This plate closes the back of a welding robot's base and carries its one electrical socket and a small battery door. Heights are from the floor and widths from the centre line. The base has a flat face 164 mm wide and 136 high, with a window ±58 mm wide from 22 to 116 mm and six M5 threads at ±64.5 mm, at 17, 74 and 120 mm. The socket is a size 24B housing centred at 45 mm: it needs a 112 × 35 mm cut-out and M4 screws at ±65 mm, 16 mm above and below its centre. These screws stand beside the window, and the base's face has a hole 5 mm wide and 3 mm deep behind each, as room for its end. The door, 116 × 44 mm, is centred at 95 mm and held by M4 screws at ±52 and ±14 mm from there; a circuit board of 86 × 34 mm must pass behind it. An M4 earth screw is also needed. The plug is pulled and pushed by hand; 300 plates a year.

Everything here is a flat pattern of holes, so the plate is laser cut from mild steel S235 and tapped. It is 4 mm thick. That gives an M4 thread more than five turns, so door, socket and earth screw need no nuts behind the plate, where nobody could hold them once it is on.

The outline is 142 × 117 mm and laps the base's window on every side. The socket's cut-out follows its standard. The door opening is 90 × 37 mm, which lets the board through with 2 mm at each end and 1.5 mm above and below. Between the two openings a web of 14 mm remains, which stiffens the plate against the push of the plug. The earth thread sits in that web, 30 mm off centre and 70 mm up. The six fixing holes are 5.5 mm.

The model, in FreeCAD:

```python
"""Connector plate."""

import FreeCAD as App
import Part
from FreeCAD import Vector


def grid(us, vs):
    return [(u, v) for u in us for v in vs]


def oblong(u0, u1, v0, v1, r):
    """The face of a rectangle with rounded corners."""
    up = Vector(0, 0, 1)
    return Part.Face(Part.Wire([
        Part.makeLine(Vector(u0 + r, v0, 0), Vector(u1 - r, v0, 0)),
        Part.makeCircle(r, Vector(u1 - r, v0 + r, 0), up, 270, 360),
        Part.makeLine(Vector(u1, v0 + r, 0), Vector(u1, v1 - r, 0)),
        Part.makeCircle(r, Vector(u1 - r, v1 - r, 0), up, 0, 90),
        Part.makeLine(Vector(u1 - r, v1, 0), Vector(u0 + r, v1, 0)),
        Part.makeCircle(r, Vector(u0 + r, v1 - r, 0), up, 90, 180),
        Part.makeLine(Vector(u0, v1 - r, 0), Vector(u0, v0 + r, 0)),
        Part.makeCircle(r, Vector(u0 + r, v0 + r, 0), up, 180, 270),
    ]))


CLEAR = {3: 3.4, 4: 4.5, 5: 5.5, 6: 6.6, 8: 9, 10: 11, 16: 18}


def plate(outline, thickness, holes=(), windows=(), tapped=()):
    """A flat piece of sheet on z = 0. holes: (diameter, places); tapped: (thread, places)."""
    sheet = outline.extrude(Vector(0, 0, thickness))
    tools = [Part.makeCylinder(d / 2, thickness, Vector(u, v, 0)) for d, spots in (*holes, *tapped) for u, v in spots]
    tools += [window.extrude(Vector(0, 0, thickness)) for window in windows]
    return sheet.cut(tools)


PANEL_EARTH = (30, 70)
PANEL, PANEL_T, PANEL_SCREWS = oblong(-71, 71, 10, 127, 5), 4, grid((-64.5, 64.5), (17, 74, 120))
SOCKET_Z = 45
SOCKET_WINDOW, SOCKET_SCREWS = oblong(-56, 56, -17.5, 17.5, 2), grid((-65, 65), (-16, 16))  # the cut-out and screws of a size 24B housing, EN 175301-801
DOOR_Z = 95
DOOR_SCREWS = grid((-52, 52), (-14, 14))


def shifted(spots, du, dv):
    return [(u + du, v + dv) for u, v in spots]


MAIN_SOCKET_SCREWS = shifted(SOCKET_SCREWS, 0, SOCKET_Z)

windows = [oblong(-45, 45, DOOR_Z - 18.5, DOOR_Z + 18.5, 3), SOCKET_WINDOW.translated(Vector(0, SOCKET_Z, 0))]

result = plate(PANEL, PANEL_T, [(CLEAR[5], PANEL_SCREWS)], windows, [(4, [*shifted(DOOR_SCREWS, 0, DOOR_Z), *MAIN_SOCKET_SCREWS, PANEL_EARTH])])
Part.show(result)
```
